Design the forearm of a light robot arm: it turns on the elbow servo and carries the claw. Datum: elbow axis, x toward the claw, y up from the middle line.

The servo's round horn has a 7.2 mm hub with 3 mm of length below its 21 mm flange; the flange is glued on the face. The claw's two brackets each push two tabs, 6 mm wide and 3 mm thick, right through the forearm: at x = 80 and 97.5, with one bracket at y = 10 and the other at y = -3.5. The moving finger starts at x = 117.

Behind the elbow stands a flat, upright column face, 16.9 mm from the axis when the arm is parked. From there the forearm, 23 degrees below level, may rise 74 degrees, or drop a further 46 once the upper arm has swung 35 degrees forward, and must not touch the column. The elbow servo stalls at 0.18 N m. Make one.

The horn settles the thickness: with 3 mm of hub under the flange, 3 mm card fills it exactly. Laser-cut, 28 mm wide, it stands on edge against the load. At the hub hole the section modulus is about 384 mm³, so even 0.18 N m gives only 0.5 MPa.

The tail is the tight spot. It runs 11.5 mm behind the axis. With square corners it would sweep a radius of 18.1 mm and hit the column, which is 16.9 mm away. Cutting both corners at 10 mm brings the sweep down to 14.1 mm, so at least 2.8 mm stays free at any elbow angle.

The hub hole is 7.5 mm. The four slots are 6.2 x 3.2 mm, 0.2 mm over the tabs. The nose ends at x = 105, which leaves 4.4 mm of card in front of the last slots and 12 mm to the moving finger. Its corners are cut at 3 mm.

The part in CadQuery (millimetres):

```python
"""Forearm."""

import cadquery as cq

BOARD = 1.5
T = 2 * BOARD  # for the links and what else carries the arm in bending
TAB_PLAY = 0.2  # how much larger a tab's slot is
EAR_T = 2.5
HUB_D = 7.2
HUB_HOLE = HUB_D + 0.3
FOREARM_W, FOREARM_TAIL, FOREARM_NOSE, FOREARM_CLIP = 28, 11.5, 105, 10
CLAW_X = 96
CLAW_UP = 6
SHELF_Z = (EAR_T, -11)
SHELF_TABS, SHELF_TAB = (-16, 1.5), 6  # through forearm and fixed finger


def clipped(x0, x1, width, tail, nose):
    """A strip along x with its corners cut off."""
    y = width / 2
    half = [(x0, y - tail), (x0 + tail, y), (x1 - nose, y), (x1, y - nose)]
    return [(a, -b) for a, b in half] + half[::-1]


SHELF_SLOTS = [(CLAW_X + x, CLAW_UP + z + T / 2) for x in SHELF_TABS for z in SHELF_Z]  # along the forearm, above its middle


def make_forearm():
    """-y is up. With the power off the parked upper arm sags back 3 degrees, and the short tail then leans on the column."""
    slots = (
        cq.Workplane("XY")
        .pushPoints([(x, -up) for x, up in SHELF_SLOTS])
        .rect(SHELF_TAB + TAB_PLAY, T + TAB_PLAY)
        .extrude(T)
    )
    return (
        cq.Workplane("XY")
        .polyline(clipped(-FOREARM_TAIL, FOREARM_NOSE, FOREARM_W, FOREARM_CLIP, T))
        .close()
        .moveTo(0, 0)
        .circle(HUB_HOLE / 2)
        .extrude(T)
        .cut(slots)
    )


result = make_forearm()
```
